A radio antenna head turns by hand on a fixed round ferrule. This screw locks it, by pressing on the floor of a groove in the ferrule. Distances run outward from that floor, along the screw's axis.

- Groove: 7.5 mm wide; its edge is at 2.45 mm.
- The head's collar has an M8 thread from 6.5 to 14.5 mm. Behind it, from 2.5 to 6.5 mm, is a pocket 17 mm wide and 14 mm high, open below.
- Backed out, the screw must clear the groove, yet stay captive in the collar.
- It is turned at 3 N m by a sliding cross bar of 6 mm, which reaches up to 38 mm to one side and has end nuts 8 mm across their corners.
- A sloping wall above the screw stands out to 43 mm at a height of 38 mm over its axis. The bar must swing past it.
- Outdoors, handled bare, in rain.
- 60 a year.

The screw is worked by hand in the rain, so it is stainless steel 303, which turns well and needs no paint.

At 3 N m it presses with 3 / (0.2 × 0.008) = 1.9 kN. The dog point is 6.5 mm across: it enters the 7.5 mm groove and also passes through the M8 thread's core when the screw is fitted.

A groove for a 5 mm E-clip starts 2.8 mm from the tip. Closed, the clip stands 0.35 mm clear of the ferrule. Backed out by 3.0 mm, it meets the thread's inner end, and the point has left the 2.45 mm groove. The clip groove is the smallest section: 1.9 kN over 19.6 mm² is about 96 MPa. The screw's thread is stressed more where it leaves the collar's, 14.5 mm from the tip. 3 N m at the bar's end, 38 mm out, is a push of 79 N; over the 34.5 mm from there to the bar it bends the screw with 2.7 N m. On the 6.47 mm core that is 103 MPa, with 56 MPa of shear from the torque: together about 142 MPa. Annealed 303 yields at about 240 MPa, so both sections hold.

The cross hole is 6.2 mm, in a 12 mm head, 49 mm from the tip. The bar's nuts then reach in to 45 mm and pass the wall by 2 mm.

The part in build123d (millimetres):

```python
"""Tommy screw."""

from build123d import *

LEAD = 0.5  # chamfer at the step from the thread up to the neck
CLAMP_D = 8
POINT_D, POINT_L, CLAMP_THREAD = 6.5, 5, 20
KEEPER_AT = 2.8
KEEPER_BORE = 5
KEEPER_T = 0.7
KEEPER_PLAY = 0.05
TOMMY_NECK_D = 9
TOMMY_HEAD_D = 12
TOMMY_HEAD_L = 12
TOMMY_EYE = 49
BAR_D = 6
BAR_PLAY = 0.2
UP = (Align.CENTER, Align.CENTER, Align.MIN)


def half_section(*points):
    """The (r, z) outline of a round piece."""
    with BuildSketch(Plane.XZ) as section:
        Polygon(*points, align=None)
    return section.sketch


def tube(d, wall, length):
    with BuildPart() as piece:
        Cylinder(d / 2, length, align=UP)
        Hole(d / 2 - wall)
    return piece.part


def clamp_point():
    """The dog point and the start of the thread."""
    return [(0, 0), (POINT_D / 2, 0), (POINT_D / 2, POINT_L), (CLAMP_D / 2, POINT_L + (CLAMP_D - POINT_D) / 2)]


def keeper_groove():
    with BuildPart() as groove:
        with Locations((0, 0, KEEPER_AT)):
            add(tube(CLAMP_D, (CLAMP_D - KEEPER_BORE) / 2, KEEPER_T + KEEPER_PLAY))
    return groove.part


neck, head, end = CLAMP_THREAD + 2, TOMMY_EYE - TOMMY_HEAD_L / 2, TOMMY_EYE + TOMMY_HEAD_L / 2
with BuildPart() as screw:
    revolve(half_section(*clamp_point(), (CLAMP_D / 2, neck), (TOMMY_NECK_D / 2, neck + LEAD), (TOMMY_NECK_D / 2, head - 1.5), (TOMMY_HEAD_D / 2, head), (TOMMY_HEAD_D / 2, end - 1), (TOMMY_HEAD_D / 2 - 1, end), (0, end)), Axis.Z)
    add(keeper_groove(), mode=Mode.SUBTRACT)
    with Locations(Plane.XZ.shift_origin((0, 0, TOMMY_EYE))):
        Hole((BAR_D + BAR_PLAY) / 2)

result = screw.part
```
